An 8 kg motor stands above a gear case and drives a worm shaft by toothed belt; this piece carries the motor on the case's front face. Taking the worm's axis as datum, the motor's axis is 133.7 mm above it, with a 70 mm pilot and four M6 threads on an 85 mm circle, and the motor's body reaches back over the case with its centre of mass about 105 mm behind that face. The case offers three M8 threads 66 mm to the right, at heights of -59, -22 and +15 mm, while an 80 mm bearing cap stands proud on the worm's axis; the case ends 57 mm up and a cover closes the space at 200 mm. The belt needs about 8 mm of adjustment each way, and 1,500 are built yearly.

Everything to be joined lies in one plane, so a flat laser-cut plate does the job without a bend or weld. S235 is enough: the motor's weight bends the leg with 80 N x 0.105 m = 8.4 N m, and across 41 mm of metal beside a slot, 8 mm thick, that is about 19 MPa.

The outline follows the obstacles. A 50 mm wide leg runs down the right side and passes the bearing cap with 4 mm to spare. Above the cap the plate widens, by a 45° edge, to 148 mm, and narrows again to 108 mm at its top.

The three case holes are upright slots with 16 mm between end centres, so the whole motor slides to tension the belt and no idler is needed. The pilot hole is 70.3 mm and locates the motor. Its four 6.6 mm holes are drilled in a jig. Corners are rounded to 8 mm.

CAD program (build123d, mm):

```python
"""Motor plate, drawn lying down: y points up the case, and the face that meets the case is on z = 0.

The worm's axis, the brief's datum, is at x = -116, y = 377.
"""

import math
from build123d import *

M5 = (5, 0.8)
M6 = (6, 1)
M8 = (8, 1.25)
UNC_1_4, UNC_5_16, UNC_3_8 = (6.35, 1.27), (7.94, 1.411), (9.525, 1.588)
CLEAR = {M5: 5.5, M6: 6.6, M8: 9, UNC_1_4: 6.8, UNC_5_16: 8.5, UNC_3_8: 10}
CAM_Z = 290
WORM_M = 3
WORM_D = 39
WHEEL_Z = 45
WHEEL_D = WORM_M * WHEEL_Z
WORM_CENTRES = (WHEEL_D + WORM_D) / 2
WORM_X = -116
WORM_Z = CAM_Z + WORM_CENTRES
BELT_SPAN = 133.7
MOTOR_Z = WORM_Z + BELT_SPAN
MOTOR_PILOT = (70, 2.5)
MOTOR_PCD = 85
PLATE_T, PLATE_R, PLATE_HALF, PLATE_LEG, PLATE_FOOT, PLATE_KNEE = 8, 8, 54, (-72, -22), 294, (-100, 430)
PLATE_HOLES = [(-50, z) for z in (318, 355, 392)]
PLATE_SLOT = 16


def polar(r, angle, centre=(0, 0)):
    return centre[0] + r * math.cos(math.radians(angle)), centre[1] + r * math.sin(math.radians(angle))


def ring_of(count, pcd, first=0, centre=(0, 0)):
    return [polar(pcd / 2, first + 360 * k / count, centre) for k in range(count)]


MOTOR_HOLES = ring_of(4, MOTOR_PCD, 45, (WORM_X, MOTOR_Z))

(left, right), (knee_x, knee_z), top = PLATE_LEG, PLATE_KNEE, MOTOR_Z + PLATE_HALF
with BuildPart() as plate:
    with BuildSketch() as outline:
        Polygon((left, PLATE_FOOT), (right, PLATE_FOOT), (right, knee_z), (WORM_X + PLATE_HALF, top), (WORM_X - PLATE_HALF, top), (WORM_X - PLATE_HALF, knee_z), PLATE_KNEE, (left, knee_z + knee_x - left), align=None)
        fillet(outline.vertices(), PLATE_R)
        with Locations(*PLATE_HOLES):
            SlotCenterToCenter(PLATE_SLOT, CLEAR[M8], rotation=90, mode=Mode.SUBTRACT)
        for points, d in (([(WORM_X, MOTOR_Z)], MOTOR_PILOT[0] + 0.3), (MOTOR_HOLES, CLEAR[M6])):
            with Locations(*points):
                Circle(d / 2, mode=Mode.SUBTRACT)
    extrude(amount=PLATE_T)

result = plate.part
```
